- Lower edge of each side opening in a machine cabinet. A lift-off cover stands on it. Two per machine, 40 a year; left and right should be interchangeable.
- Datum: the front post's rear face, the cabinet's side face and the frame's underside.
- The rear post begins at 1696.5 mm. Two base beams, 100 mm wide, end 60 mm in from the side face, centred at 81.5 and 1631.5 mm.
- The cover weighs about 41 kg. It has two pins at 248.25 and 1448.25 mm, 11.5 mm in from the side face. Their 14 mm shoulders rest at 60 mm height; 9 mm shanks reach 9 mm lower. The cover is tilted 3° as it is set down.
- On the left, a generator's bearer stands on the sill, 30 to 70 mm from the side face. While the generator slides in, all its 48 kg may rest there, centred at 384 mm.
- Indoors.

A straight member between two posts, with two sockets for the cover, needs only cut and drilled tube.

- **Stock:** S235 square tube, 60 × 60 × 3 mm and 1696.5 mm long. It fills the space between the side face and the beam ends, and its top gives the cover's seat at 60 mm. It is welded into the frame.
- **Pin holes:** 10 mm, through the top wall only. The 9 mm shanks have 0.5 mm of play all round, so the cover can tilt. The hollow tube leaves room for their tips.
- **Place:** at 11.5 mm from the outer face the holes begin 6.5 mm in, just past the tube's 6 mm corner. They lie evenly about mid-length, so one piece fits either side.
- **Generator:** between the beams the sill spans 1450 mm. 471 N × 252.5 × 1197.5 / 1450 = 98,000 N mm; over 11,700 mm³ that is 8 MPa.

The model, in FreeCAD:

```python
"""Side sill, as it lies on the left: z runs rearward from the front post's rear face, x points out to the cabinet's side face, and y, here named REAR, points up.
The origin is in the middle of the section, 30 mm from the side face and from the frame's underside."""

import FreeCAD as App
import Part
from FreeCAD import Vector


def pair(half):
    return (-half, half)


REAR = Vector(0, 1, 0)
SHEET = 1.5
DEPTH = 1800
POST = 60
SLIM = 40
TUBE_WALL = 3
STUD_PLATE = (30, 50, 2)
BAY_Y0, BAY_Y1 = SHEET + STUD_PLATE[2] + SLIM, DEPTH - POST  # the sides' clear span
BAY_L = BAY_Y1 - BAY_Y0
COVER_TUBE = 20  # frames the side covers from behind
SIDE_PINS = pair(600)
PIN_IN, PIN_HOLE = SHEET + COVER_TUBE / 2, 10


def drill(body, mouths, d, depth, way):
    """Holes into the face that looks along way."""
    return body.cut([Part.makeCylinder(d / 2, depth, Vector(*mouth), way * -1) for mouth in mouths])


def rounded_bar(wide, high, radius, length):
    """A bar along z with rounded long edges."""
    bar = Part.makeBox(wide, high, length, Vector(-wide / 2, -high / 2, 0))
    long_edges = [e for e in bar.Edges if abs(e.CenterOfMass.z - length / 2) < 1e-3]
    return bar.makeFillet(radius, long_edges)


def box_tube(wide, high, wall, length):
    """A cold-formed hollow section along z."""
    outer = rounded_bar(wide, high, 2 * wall, length)
    inner = rounded_bar(wide - 2 * wall, high - 2 * wall, wall, length)
    return outer.cut(inner)


sill = box_tube(POST, POST, TUBE_WALL, BAY_L)
sill = drill(sill, [(POST / 2 - PIN_IN, POST / 2, BAY_L / 2 + u) for u in SIDE_PINS], PIN_HOLE, TUBE_WALL, REAR)

result = sill
Part.show(result)
```
